Design the floor over which a chip conveyor's belt returns from the head to the trough, sweeping down what has fallen through it. From the underside at its joint with the trough's floor (mm along, mm up), between walls 566 apart, the cleats' tips, 464 wide between two ends that are each 12 wide and 6 shorter, run level 5.5 up, follow a 60° slope from a corner at 214 to one at 849, and run level again 1,106 up, with radii of 336 and 177 at the corners; what hangs on them must drop into a chute 496 wide, open from 1,020 on, while the chains and sprockets outside that width need a cover below them as far as a panel at 1,539. Two support legs press on the slope from below, with an estimated 1.5 kN each along two 300 mm lines, and an M30 sensor watches the cleats through it, 180 left of centre and 960 up; 200 a year, wet with coolant.

The cleats clean this floor only if it follows them closely, so its top face keeps about 2.5 mm from their tips all the way. It is one 3 mm S235 sheet, laser cut, with a lip folded and both curves rolled, then painted.

The lower curve has a top radius of 336 + 2.5 = 339 mm. The upper one has 179 mm, more than the 175 that would run parallel to the tips, because the straight links cut across the bend and dip toward the floor.

At 1,020 mm the middle ends in a lip, folded 25 mm down. It is 490 mm wide, so it reaches past both ends of the 488 mm cleats and strips them into the chute: at 2.5 mm over the middle 464 mm, but only at 2.5 + 6 = 8.5 mm over the shorter ends, where more can stay on. Beside it two tongues, 35 mm wide, run on under chains and sprockets and stop 2 mm short of the panel; between them they leave the chute's 496 mm open.

A 31 mm hole lets the sensor through. Each leg's load spreads to 1,500 / (2 × 300) = 2.5 N per mm of line.

The part in CadQuery (millimetres):

```python
"""Incline floor."""

import math
import cadquery as cq

T = 3  # casing and pan
PITCH = 31.75
CASE_W = 572
TROUGH_TOP = 340
TROUGH_H = 120
TROUGH_L = 2880
HALF = CASE_W / 2
INSIDE = HALF - T
TAIL_Z, TROUGH_BOTTOM = TROUGH_TOP - TROUGH_H / 2, TROUGH_TOP - TROUGH_H
TAIL_R = PITCH  # three pitches wrap the tail
SLOPE = 60
SIN, COS, TAN, TAN_HALF = math.sin(math.radians(SLOPE)), math.cos(math.radians(SLOPE)), math.tan(math.radians(SLOPE)), math.tan(math.radians(SLOPE / 2))
CURVE_Y = 2900
CURVE_R = 250
HEAD_Z, HEAD_TEETH = 1400, 10
HEAD_R = PITCH / 2 / math.sin(math.pi / HEAD_TEETH)
HEAD_BOTTOM, HEAD_END, DISCHARGE_Y = 1270, 4390, 3900
FLOOR_DEPTH = TAIL_R + TROUGH_H / 2  # from the carrying run's pins to the incline's underside: as in the trough, so the cleats sweep the floor at one gap from lip to tail
FLOOR_Z, FLOOR_R, DRIP_H = HEAD_Z - HEAD_R + 2 * TAIL_R - FLOOR_DEPTH, 176, 25  # under the head; the bend's radius allows for the links' chords
SHIELD_W, SHIELD_PLAY = 35, 2  # two tongues of the floor run on under wings, ramps and sprockets to the nose panel
SHIELD_END = HEAD_END + (FLOOR_Z - HEAD_BOTTOM) / TAN - SHIELD_PLAY
CHUTE_HALF = INSIDE - SHIELD_W
MONITOR_X = -180
MONITOR_Z = 1180
MONITOR_HOLE = 31


def slope_y(z, depth):
    """y on the incline at height z, that far behind the carrying run's pins."""
    return CURVE_Y + CURVE_R * TAN_HALF + (z - TAIL_Z - TAIL_R) / TAN + depth / SIN


RIGHT = (1, 0, 0)
FLOOR_WAY = (0, SIN, -COS)

# the incline's pieces have their origin at the foot of the seam with the trough
ORIGIN = (0, -TROUGH_L, -TROUGH_BOTTOM)

root = DISCHARGE_Y - 3 * T

# centres of the two bends, and the underside's radius in the lower one
foot_r = CURVE_R + FLOOR_DEPTH
foot_z = TROUGH_BOTTOM + foot_r
crest_y = slope_y(FLOOR_Z, FLOOR_DEPTH) + FLOOR_R * TAN_HALF
crest_z = FLOOR_Z - FLOOR_R

floor = (
    cq.Workplane("YZ", origin=ORIGIN)
    .moveTo(TROUGH_L, TROUGH_BOTTOM)
    .lineTo(CURVE_Y, TROUGH_BOTTOM)
    .tangentArcPoint((CURVE_Y + foot_r * SIN, foot_z - foot_r * COS), relative=False)
    .lineTo(crest_y - FLOOR_R * SIN, crest_z + FLOOR_R * COS)
    .tangentArcPoint((crest_y, FLOOR_Z), relative=False)
    .lineTo(root, FLOOR_Z)
    .lineTo(root, FLOOR_Z + T)
    .lineTo(crest_y, FLOOR_Z + T)
    .tangentArcPoint((crest_y - (FLOOR_R + T) * SIN, crest_z + (FLOOR_R + T) * COS), relative=False)
    .lineTo(CURVE_Y + (foot_r - T) * SIN, foot_z - (foot_r - T) * COS)
    .tangentArcPoint((CURVE_Y, TROUGH_BOTTOM + T), relative=False)
    .lineTo(TROUGH_L, TROUGH_BOTTOM + T)
    .close()
    .extrude(INSIDE, both=True)
)

# the lip strips what hangs on the cleats into the chute
lip = (
    cq.Workplane("YZ", origin=ORIGIN)
    .moveTo(root, FLOOR_Z)
    .lineTo(DISCHARGE_Y - T, FLOOR_Z)
    .tangentArcPoint((DISCHARGE_Y, FLOOR_Z - T), relative=False)
    .lineTo(DISCHARGE_Y, FLOOR_Z - DRIP_H)
    .lineTo(DISCHARGE_Y + T, FLOOR_Z - DRIP_H)
    .lineTo(DISCHARGE_Y + T, FLOOR_Z - T)
    .tangentArcPoint((DISCHARGE_Y - T, FLOOR_Z + T), relative=False)
    .lineTo(root, FLOOR_Z + T)
    .close()
    .extrude(CHUTE_HALF - T, both=True)
)

# chain shields
shields = (
    cq.Workplane("XY", origin=(0, root - TROUGH_L, FLOOR_Z - TROUGH_BOTTOM))
    .pushPoints([(-INSIDE, 0), (CHUTE_HALF, 0)])
    .box(SHIELD_W, SHIELD_END - root, T, centered=False)
)

monitor = (
    cq.Workplane(cq.Plane(
        origin=(MONITOR_X, slope_y(MONITOR_Z, FLOOR_DEPTH) - TROUGH_L, MONITOR_Z - TROUGH_BOTTOM),
        xDir=RIGHT,
        normal=FLOOR_WAY,
    ))
    .circle(MONITOR_HOLE / 2)
    .extrude(-T)
)

result = floor.union(lip).union(shields).cut(monitor)
```
